Four buttons on a robot's side each release one axis brake, and a loaded arm can drop if one is pressed by accident. They need protection from elbows, sacks and tools, but a fingertip must still reach them. They sit in a flat cover 168 mm wide and 144 mm high. From the cover's middle, the buttons lie 44 mm up, at ±13 and ±39 mm across. Each has a rubber cap 16 mm across that stands 2 mm proud. The cover's two upper M6 screws, at ±76 mm across and 64 mm up, can be made longer. The site is dusty and gets hosed down. 800 a year.

Depth does the guarding. A plain plate of 6.35 mm S235 on the cover leaves the caps 4.35 mm below its face, where a flat object can't press them. A screwdriver, or any tool end slimmer than a hole, still can: an opening that admits a fingertip admits that too. So the plate alone doesn't give the protection from tools that is needed. It must get a steel flap that covers all four holes, hinged to its face above them and sprung shut. A knock only presses the flap against the plate, and whoever needs a button lifts it first.

The four holes are 19 mm. That clears each 16 mm cap by 1.5 mm all round and admits a fingertip. At 26 mm spacing, 7 mm of steel is left between holes.

The plate is 168 by 44 mm, flush with the cover's top and sides, and the cover's own upper screws hold it through two 6.6 mm holes. A bent hood would need less steel, but a knock could fold it onto the buttons. It is laser-cut, tumbled to take the edge off the holes, and painted.

CAD program (build123d, mm):

```python
"""Button guard. The buttons lie 4.35 below its face, where a fingertip reaches them and a flat object doesn't.

The origin is the middle of the guard's back, 50 above the cover's middle; y is up, z outward.
"""

from build123d import *

CLEAR = {3: 3.4, 4: 4.5, 5: 5.5, 6: 6.6, 8: 9, 10: 11, 12: 13.5, 14: 15.5, 16: 17.5, 20: 22}
THICK_PLATE = 6.35
BAY = (111, 520, 138, 116)
CUT = Mode.SUBTRACT


def grid(place, xs, ys):
    return [place * Pos(x, y) for x in xs for y in ys]


BAY_PLATE = (BAY[2] + 30, BAY[3] + 28)
BAY_HOLES = grid(Pos(), (-BAY[2] / 2 - 7, BAY[2] / 2 + 7), (-BAY[3] / 2 - 6, BAY[3] / 2 + 6))


def plate(size, thickness, *holes, corner=8, window=None):
    """A flat plate; holes are (diameter, places)."""
    with BuildPart() as piece:
        with BuildSketch():
            RectangleRounded(*size, corner)
            for d, places in holes:
                with Locations(*places):
                    Circle(d / 2, mode=CUT)
            if window:
                RectangleRounded(*window, 2, mode=CUT)
        extrude(amount=thickness)
    return piece.part


BRAKE_AT = Pos(0, 34)
BUTTONS, BUTTON_HOLE, GUARD_H = grid(Pos(), (-39, -13, 13, 39), (10,)), 12, 44
GUARD_AT = Pos(0, (BAY_PLATE[1] - GUARD_H) / 2)

back = GUARD_AT.inverse()

result = plate((BAY_PLATE[0], GUARD_H), THICK_PLATE, (CLEAR[6], [back * p for p in BAY_HOLES[1::2]]), (BUTTON_HOLE + 7, [back * BRAKE_AT * b for b in BUTTONS]))
```
